We need a tyre for the idle front wheel of a small indoor robot, 100 a year. The wheel's centre is the datum. The hub's rim is 56 mm across and 18 mm wide, with no flanges. The floor is 40 mm below the centre. The wheel stands in a slot 24 mm wide whose rear end is 44 mm behind the centre.

The tyre carries 1.5 N, or 26 N under a leaning hand. It crosses 3 mm mat edges, slides sideways whenever the robot turns, and is the first thing to hit a wall. There is no money for a mould.

Dense EVA foam suits a tyre that is also the bumper: about 12 mm of it lies between rim and wall. It comes in sheet, so the laser cuts a plain ring with no tooling, and the sheet's 18 mm thickness becomes the tyre's width. That matches the rim and leaves 3 mm on each side in the slot.

The outside is 80 mm for the 40 mm axle height, which leaves at least 4 mm to the slot's end. The bore is 54.8 mm, 1.2 mm under the rim, so the ring grips when it is stretched on. As the rim has no flanges, contact cement keeps it from creeping sideways in turns. The tread is smooth, since this wheel drives nothing.

The part in FreeCAD (millimetres):

```python
"""Front tyre."""

import FreeCAD as App
import Part
from FreeCAD import Vector

FRONT_D, FRONT_W = 80, 18
FRONT_RIM_D = 56
TYRE_STRETCH = 1.2

base = Vector(0, 0, -FRONT_W / 2)
tyre = Part.makeCylinder(FRONT_D / 2, FRONT_W, base)
tyre = tyre.cut(Part.makeCylinder((FRONT_RIM_D - TYRE_STRETCH) / 2, FRONT_W, base))

result = tyre
Part.show(result)
```
